Design the knob for a guitar's volume and tone controls, two per guitar, 12,000 a year. The player turns it through 300° with a fingertip or two, often with sweaty hands and without looking.

Heights are from the panel's face, on the shaft's axis.

- The shaft is 6 mm in diameter with 18 fine splines, and ends at 16.1 mm. A slot 1 mm wide splits it from 8.1 mm up to the end.
- The threaded bush round it is 9.5 mm across and ends at 6.6 mm.
- Its nut is 14.7 mm across the corners and ends at 2.5 mm.

The knob should hide the nut and bush and must not scrape the panel. It goes on by hand pressure, with no tool, and a repairer must be able to pull it off again.

The knob is moulded in acetal. Polycarbonate stands knocks better in a thin wall, but not the press on the shaft.

It is 25 mm across the skirt's ribs and 17.5 mm high, and sits 0.6 mm above the panel. The shaft's end stops it there, as the bore ends 15.5 mm above the knob's foot. With a bore 0.4 mm deeper, a firm push could leave only 0.2 mm above the panel. Twelve tapered ribs round the skirt give a wet fingertip something to push. Above it a grip about 15 mm across suits two fingers.

Inside it is a shell with walls of about 1.5 mm, so it cools evenly and shows no sinks. The hollow is 20.4 mm wide near the foot and clears the nut. The central boss starts 1.5 mm above the bush.

The boss's bore narrows from 6.1 to 5.92 mm, so it starts easily on the shaft and ends in a light press on the splines. A key 1.03 mm thick at the top of the bore enters the shaft's slot. It carries the turning force and keeps the split shaft from closing. Most faces lean for draft.

The press is too tight for polycarbonate. With the shaft kept from closing, 0.08 mm on 6 mm stretches the boss by 1.3%, and polycarbonate held above about 0.6% cracks in time, sooner with contact spray. Acetal bears this stretch. The mould is cut for its greater shrinkage.

The part in FreeCAD (millimetres):

```python
"""Knob, moulded in acetal. Heights (z) start at its foot, 0.6 mm above the panel's face."""

import FreeCAD as App
import Part
from FreeCAD import Vector

KNOB_D = 25
KNOB_H = 17.5
KNOB_RIBS = 12
BORE_END = 15.5  # rests on the shaft's end, 16.1 mm above the panel


def turned(points):
    """A solid of revolution about z through points (r, z)."""
    outline = [Vector(0, r, z) for r, z in points]
    face = Part.Face(Part.makePolygon(outline + outline[:1]))
    return face.revolve(Vector(0, 0, 0), Vector(0, 0, 1), 360)


KNOB_HOLLOW = [(10.4, 0), (10.2, 2), (6.2, 8), (5.8, KNOB_H - 1.6), (4.5, KNOB_H - 1.6), (4.4, 7.5), (3.05, 7.5), (2.96, KNOB_H - 4.5), (2.96, BORE_END), (0, BORE_END)]

r = KNOB_D / 2
knob = turned([(0, 0), (0, KNOB_H - 0.4), (3, KNOB_H - 0.4), (3.4, KNOB_H), (6.6, KNOB_H), (7.3, KNOB_H - 0.7), (7.8, 8.8), (r - 0.8, 2.6), (r - 0.6, 0)])

# grip ribs on the skirt
rib = Part.makeCone(1.3, 0.7, 6.5, Vector(r - 2 + 0.7, 0, 0))
ribs = [rib.rotated(Vector(0, 0, 0), Vector(0, 0, 1), i * 360 / KNOB_RIBS) for i in range(KNOB_RIBS)]
knob = knob.multiFuse(ribs).cut(turned([(0, 0), *KNOB_HOLLOW]))

# key in the split of the 6 mm splined shaft; its top 0.4 mm is sunk in the roof
key = Part.makeBox(1.03, 6.2, 2.9, Vector(-1.03 / 2, -6.2 / 2, KNOB_H - 1.6 - 2.9))

result = knob.fuse(key).removeSplitter()
Part.show(result)
```
